Under a refrigerator's ceiling, one part must hold two fans and a lamp in front of the cooling coil and catch the coil's melt water. Heights are taken down from the ceiling's mounting plane, depths from the cabinet's front. The coil fills depths 570 to 678 and hangs 150 mm down; the rear wall is at 723, and the air must leave behind the coil and go down that wall. Side plates at 262 mm each side of the centre are welded on and carry the part. The fans are 120 mm square with 115 mm bores and M4 holes 105 apart. The lamp needs two M4 holes 130 apart and a 12 mm gland between them, and an M4 earth screw sits nearby. A drain spout of 10 mm bore joins at depth 672, on the centre. It is always damp and near food. 3,000 a year.

Front and drip tray can be one folded sheet, so no joint lies across the water's path. It is 304 stainless, 0.6 mm, laser-cut and bent on a press brake, 524 mm wide to meet the side plates.

The front stands at depth 330 and is 140 mm high, enough for the 120 mm fans. They sit 145 mm either side of the centre, which leaves room between them for the lamp. The front is 240 mm ahead of the coil, so the air can spread before it meets the fins.

From the front's lower edge the tray falls 18 mm over 355, about 3 degrees, and passes below the coil. The 10 mm drain hole is close to the low end.

The tray ends at depth 685 with a 14 mm lip, which leaves 38 mm to the rear wall for the air. The lip's top is 4 mm lower than the tray's front edge, so if the drain blocks, water spills down the back and not over the front.

The model, in FreeCAD:

```python
"""Fan housing. z = 0 lies on the ceiling's nuts. With its sides welded on, its bottom is the drip tray, which falls to the spout."""

import FreeCAD as App
import Part
from FreeCAD import Vector

DECK_Z = 1751
SKIN = 0.6
SLAB = 60
CEILING_Z = DECK_Z - SLAB
CLEAR = 4.5
NUT_HEAD = 0.8
MOUNT_Z = CEILING_Z - NUT_HEAD
HOUSING_X, HOUSING_YS, HOUSING_H, TRAY_FALL, TRAY_LIP = 262, (330, 685), 140, 18, 14  # the lip is lower than the tray's front edge
TRAY_SLOPE = TRAY_FALL / (HOUSING_YS[1] - HOUSING_YS[0])
FAN_X = 145
FAN_HOLES = 105
FAN_BORE = 115
LAMP_HOLES = 130
EARTH_DROP = 45
DRAIN_Y = 672
DRAIN_Z = MOUNT_Z - HOUSING_H - TRAY_SLOPE * (DRAIN_Y - HOUSING_YS[0])
SPOUT_D = 12
SPOUT_WALL = 1

(front, back), low = HOUSING_YS, -HOUSING_H
lip_z = low - TRAY_FALL + TRAY_LIP

# bent sheet, open at the top and at both sides
profile = [(front, -1), (front, low), (back, low - TRAY_FALL), (back, -1), (front, -1)]
outline = Part.makePolygon([Vector(-HOUSING_X, y, z) for y, z in profile])
block = Part.Face(outline).extrude(Vector(2 * HOUSING_X, 0, 0))
bends = [e for e in block.Edges if abs(e.CenterOfMass.x) < 1 and e.CenterOfMass.z < low / 2]
block = block.makeFillet(2 * SKIN, bends)
open_faces = [f for f in block.Faces if abs(f.CenterOfMass.x) > HOUSING_X - 1 or f.CenterOfMass.z > -2]
housing = block.makeThickness(open_faces, -SKIN, 1e-4, True)

# the back wall is cut down to the lip
above_lip = Part.makeBox(
    2 * HOUSING_X + 2, 4 * SKIN, -lip_z, Vector(-HOUSING_X - 1, back - 2 * SKIN, lip_z)
)

# fans, cable, lamp and earth
holes = [(0, 0, 6.2)]
for x in (-FAN_X, FAN_X):
    holes.append((x, 0, FAN_BORE / 2))
    for dx in (-FAN_HOLES / 2, FAN_HOLES / 2):
        for dz in (-FAN_HOLES / 2, FAN_HOLES / 2):
            holes.append((x + dx, dz, CLEAR / 2))
for x, z in [(-LAMP_HOLES / 2, 0), (LAMP_HOLES / 2, 0), (0, -EARTH_DROP)]:
    holes.append((x, z, CLEAR / 2))
front_holes = [
    Part.makeCylinder(r, 3 * SKIN, Vector(x, front - SKIN, low / 2 + z), Vector(0, 1, 0))
    for x, z, r in holes
]

# drain, square to the tray
drain_axis = Vector(0, TRAY_SLOPE, 1).normalize()
drain = Part.makeCylinder(
    SPOUT_D / 2 - SPOUT_WALL, 10, Vector(0, DRAIN_Y, DRAIN_Z - MOUNT_Z) - drain_axis * 5, drain_axis
)

result = housing.cut(above_lip).cut(front_holes).cut(drain)
Part.show(result)
```
